A small plastic air nozzle hangs at the rear edge of a paper pile. When the pile runs out, the rising table pushes the nozzle up, so it must float. This part carries the nozzle and slides in a fixed holder.

Heights are from the nozzle's top, with the nozzle at its lowest:
- Holder: a vertical 12 mm bore, open below at 20 mm and closed above at 49.5 mm.
- A fixed cross pin, 4.5 mm in diameter, passes through the bore at 24 mm. Its centre line is 6 mm from the bore's axis.
- Travel: 19 mm upward. The nozzle must not drop out, nor turn by more than a few degrees, or its jets miss the pile.
- The nozzle is fixed from below by an M5 screw that reaches up to 10 mm. A 0.2 mm steel leaf lies between nozzle and stem.
- It falls back by its own weight.
- Two per machine, which makes 240 a year.

One flat on a round pin can do three jobs here: hold the nozzle up, limit its travel and keep it from turning. So the stem is a plain turned pin of free-cutting steel, 11.95 mm in diameter and 30 mm long, ground to slide freely and blackened.

The flat lies 3.6 mm from the axis, 0.15 mm clear of the cross pin, which lets the nozzle turn by about 2°. It is 23.5 mm long: 19 mm of travel plus the pin's 4.5 mm. Above it 4 mm of full round remains, and this shoulder hangs on the pin.

The length is set by the holder. Raised by 19 mm, the stem's top reaches 49.25 mm, just short of the closed end. At its lowest only 10 mm of the stem is still in the bore. That is short, but the nozzle is light and hangs straight down.

An M5 thread, 14 mm deep, takes the nozzle's screw from below.

CAD program (build123d, mm):

```python
"""Blower stem. Its origin is the blower's top."""

import math
from build123d import *

X, Y, Z = Vector(1, 0, 0), Vector(0, 1, 0), Vector(0, 0, 1)
CUT = Mode.SUBTRACT


def about(middle, width):
    return middle - width / 2, middle + width / 2


RUN = 0.05
CHAIN_PIN = 4.5
BLOWER_DROP = 58
BLOWER_FLOAT, BLOWER_STEM, BLOWER_PIN = 19, 12, (6, -34)  # the riser lifts a blower under the last sheets; a pin on the stem's flat keeps it
STRIPPER = (33, 12, 0.2)  # a leaf over the pile's rear edge, which flicks a second sheet off the lifted one


def on(at, way=Z, x=None):
    """A place at a point, with its own z along way."""
    way = Vector(way)
    return Location(Plane(at, x or (Y if abs(way.X) > 0.01 else X), way))


def outline(corners):
    """A sketch inside corners (u, v) or (u, v, radius)."""
    points, turns, edges = [Vector(*c[:2]) for c in corners], [], []
    for k, (point, corner) in enumerate(zip(points, corners)):
        radius = corner[2] if len(corner) > 2 else 0
        if not radius:
            turns.append([point])
            continue
        back, ahead = (points[k - 1] - point).normalized(), (points[(k + 1) % len(points)] - point).normalized()
        half = math.acos(back.dot(ahead)) / 2
        reach, rise = radius / math.tan(half), radius / math.sin(half) - radius
        turns.append([point + back * reach, point + (back + ahead).normalized() * rise, point + ahead * reach])
    for turn, following in zip(turns, turns[1:] + turns[:1]):
        if len(turn) == 3:
            edges.append(Edge.make_three_point_arc(*turn))
        if (following[0] - turn[-1]).length > 1e-6:
            edges.append(Edge.make_line(turn[-1], following[0]))
    return Face(Wire(edges))


def block(xs, ys, zs, mode=Mode.ADD):
    with Locations((sum(xs) / 2, sum(ys) / 2, sum(zs) / 2)):
        Box(abs(xs[1] - xs[0]), abs(ys[1] - ys[0]), abs(zs[1] - zs[0]), mode=mode)


def rods(d, starts, way, length, mode=Mode.ADD):
    with Locations(*[on(start, way) for start in starts]):
        Cylinder(d / 2, length, align=(Align.CENTER, Align.CENTER, Align.MIN), mode=mode)


def holes(d, mouths, way, depth):
    rods(d, mouths, way, depth, CUT)


def turned(profile, mode=Mode.ADD):
    """Revolves corners (radius, z) about z."""
    revolve(Plane.XZ * outline(profile), Axis.Z, mode=mode)


def stepped(start, steps, bore=0, edge=0.5):
    """A shaft or bush along z from start: steps are (diameter, z at which it ends); both ends are chamfered."""
    profile, z = [], start
    for d, end in steps:
        profile += [(d / 2, z), (d / 2, end)]
        z = end
    foot, head = profile[0][0], profile[-1][0]
    if edge:
        profile = [(foot - edge, start), (foot, start + edge), *profile[1:-1], (head, z - edge), (head - edge, z)]
    turned([(bore / 2, start), *profile, (bore / 2, z)])


x, z = BLOWER_PIN[0] - CHAIN_PIN / 2 - 0.15, BLOWER_DROP + BLOWER_PIN[1] + CHAIN_PIN / 2
with BuildPart() as stem:
    stepped(STRIPPER[2], [(BLOWER_STEM - RUN, z + 4)])
    block((x, BLOWER_STEM), about(0, BLOWER_STEM), (z - CHAIN_PIN - BLOWER_FLOAT, z), CUT)
    holes(5, [(0, 0, STRIPPER[2])], Z, 14)

result = stem.part
```
